Two moving mast stages telescope inside a fixed one, and each needs a pair of upright rails. One design should serve all four places, left and right.

Heights count from the rail's foot, which stands 60 mm above the floor. Rollers of the next smaller stage, 139.6 mm in diameter and 32 wide, run inside the rail. Their upper one starts at 515 and travels 2,025 mm. In the smaller stage's own rail, the fork carriage's starts at 630 and travels 1,950. The smaller stage's back lies 65 mm inside this rail's back and slides past it.

This rail carries two roller stubs of its own on its back, with 25 mm spigots, at 55 and 515. A block 70 high shuts the top of the track, held by two M12 screws 36 apart.

Worst load, with the forks ahead: 27 kN from each roller, and 12.6 kN m of bending in each rail. Yearly need: 480.

The rollers need a straight track with two faces, which a channel gives without machining. This one is S355, 180 x 60 with 20 mm walls, so the track is 140 wide for rollers of 139.6. Its depth of 60 leaves 5 mm to the next stage.

In bending, the section modulus is about 222,000 mm³, so 12.6 kN m gives 57 MPa. The roller's 27 kN acts 23 mm out on the flange. If 100 mm of flange shares it, that is 93 MPa.

The rail is sawn to 2,730. Below the top block and the roller's radius, the upper roller can travel 2,730 - 70 - 70 - 515 = 2,075, which is 50 more than the stroke. The carriage's can travel 1,960, which is 10 more than it needs.

Two 25 mm holes in the web take the stubs. Near the top, both flanges are drilled 13.5 for the block's screws, so a rail fits either side. Tracks are masked for painting.

CAD program (CadQuery, mm):

```python
"""Stage rail."""

import cadquery as cq

SIDES = (-1, 1)
FREE = {3: 3.4, 4: 4.5, 5: 5.5, 6: 6.6, 8: 9, 10: 11, 12: 13.5, 16: 17.5, 20: 22}
RAIL = (180, 60, 20)
RAIL_Z = (60, 2790)
STUB_SPIGOT = 25
STAGE_ROLLERS = (115, 575)
RAIL_BLOCK_H, BLOCK_SCREWS = 70, 36


def channel(w, h, wall):
    """A channel's section: its back on y = 0, its flanges toward +y."""
    return cq.Workplane("XY").polyline([
        (-w / 2, 0), (w / 2, 0), (w / 2, h), (w / 2 - wall, h),
        (w / 2 - wall, wall), (wall - w / 2, wall), (wall - w / 2, h), (-w / 2, h),
    ]).close()


def rail(section, top):
    """Both flanges are drilled for the block in its top, so that it serves either side."""
    w, h, wall = section
    length = top - RAIL_Z[0]
    screws = (
        cq.Workplane("YZ", origin=(-w / 2, 0, 0))
        .pushPoints([((h + wall) / 2, length - RAIL_BLOCK_H / 2 + s * BLOCK_SCREWS / 2) for s in SIDES])
        .circle(FREE[12] / 2)
        .extrude(w)
    )
    return channel(*section).extrude(length).cut(screws)


spigots = (
    cq.Workplane("XZ")
    .pushPoints([(0, z - RAIL_Z[0]) for z in STAGE_ROLLERS])
    .circle(STUB_SPIGOT / 2)
    .extrude(-RAIL[2])
)

result = rail(RAIL, RAIL_Z[1]).cut(spigots)
```
